A leaf loader's discharge chute turns a rising stream of air and chopped leaves level, and this is its side wall, two per chute and 1,000 a year. Measured from the centre of the duct's lower end, the duct starts upright and 184 mm square outside, between 2 mm front and rear skins, and ends level with its floor 195 mm up and its mouth 593 mm out. A deflector hood swings on M10 bolts 538 mm out and 306 mm up, with its sides outside the chute; its roof's inner face is 89 mm from that pivot, and this wall must stop the hood when it has tilted 42 degrees down.

The wall is flat, so one laser-cut blank of 2 mm S235 serves either side; it is welded to the skins and powder coated.

The duct keeps its 184 mm depth all the way, so nothing narrows. Floor and back turn about one centre, at 120 and 304 mm radius, and the skins can be rolled to plain arcs.

The stop is part of the outline. A nose stands 34 mm beyond the mouth, with its tip where the hood's roof arrives at 42 degrees, which saves a separate bracket. The upper edge ends 10 mm short of the mouth. Run out in full, that corner would lie 91 mm from the pivot, measured square to the tilted roof, and the roof at 89 mm would strike it before reaching the nose. An 11 mm hole takes the pivot bolt.

The part in FreeCAD (millimetres):

```python
"""Chute cheek."""

import math
import FreeCAD as App
import Part
from FreeCAD import Vector

SKIN_T = 2
SHELL_T = 3
M10_CLEAR = 11
BORE = 178
DUCT = BORE + 2 * SHELL_T
CHUTE_RISE, THROAT_R, CHUTE_RUN = 75, 120, 381
PIVOT_BACK, PIVOT_DOWN = 55, 73
ROOF_H = 91
HOOD_TILT = 42
NOSE_REACH = 40
LIP_BACK = 10
MOUTH = Vector(DUCT / 2 + THROAT_R + CHUTE_RUN, CHUTE_RISE + THROAT_R, 0)
PIVOT = Vector(MOUTH.x - PIVOT_BACK, MOUTH.y + DUCT - PIVOT_DOWN, 0)

tilt = math.radians(HOOD_TILT)
nose = Vector(  # stops the deflector
    PIVOT.x + NOSE_REACH * math.cos(tilt) + (ROOF_H - SKIN_T) * math.sin(tilt),
    PIVOT.y - NOSE_REACH * math.sin(tilt) + (ROOF_H - SKIN_T) * math.cos(tilt),
    0,
)

bend = Vector(DUCT / 2 + THROAT_R, CHUTE_RISE, 0)
mid = Vector(-math.sqrt(0.5), math.sqrt(0.5), 0)

# back
back_foot = Vector(-DUCT / 2, 0, 0)
back_top = Vector(-DUCT / 2, CHUTE_RISE, 0)
roof_start = bend + Vector(0, THROAT_R + DUCT, 0)
roof_end = roof_start + Vector(CHUTE_RUN - LIP_BACK, 0, 0)
# throat
throat_start = bend + Vector(0, THROAT_R, 0)
throat_end = bend - Vector(THROAT_R, 0, 0)
throat_foot = Vector(DUCT / 2, 0, 0)

edges = [
    Part.LineSegment(back_foot, back_top).toShape(),
    Part.Arc(back_top, bend + mid * (THROAT_R + DUCT), roof_start).toShape(),
    Part.LineSegment(roof_start, roof_end).toShape(),
    # nose and mouth
    Part.LineSegment(roof_end, nose).toShape(),
    Part.LineSegment(nose, Vector(MOUTH.x, PIVOT.y, 0)).toShape(),
    Part.LineSegment(Vector(MOUTH.x, PIVOT.y, 0), MOUTH).toShape(),
    Part.LineSegment(MOUTH, throat_start).toShape(),
    Part.Arc(throat_start, bend + mid * THROAT_R, throat_end).toShape(),
    Part.LineSegment(throat_end, throat_foot).toShape(),
    Part.LineSegment(throat_foot, back_foot).toShape(),
]

cheek = Part.Face(Part.Wire(edges)).extrude(Vector(0, 0, SKIN_T))
cheek = cheek.cut(Part.makeCylinder(M10_CLEAR / 2, 3 * SKIN_T, PIVOT - Vector(0, 0, SKIN_T)))
cheek.translate(Vector(0, 0, -SKIN_T / 2))

result = cheek
Part.show(result)
```
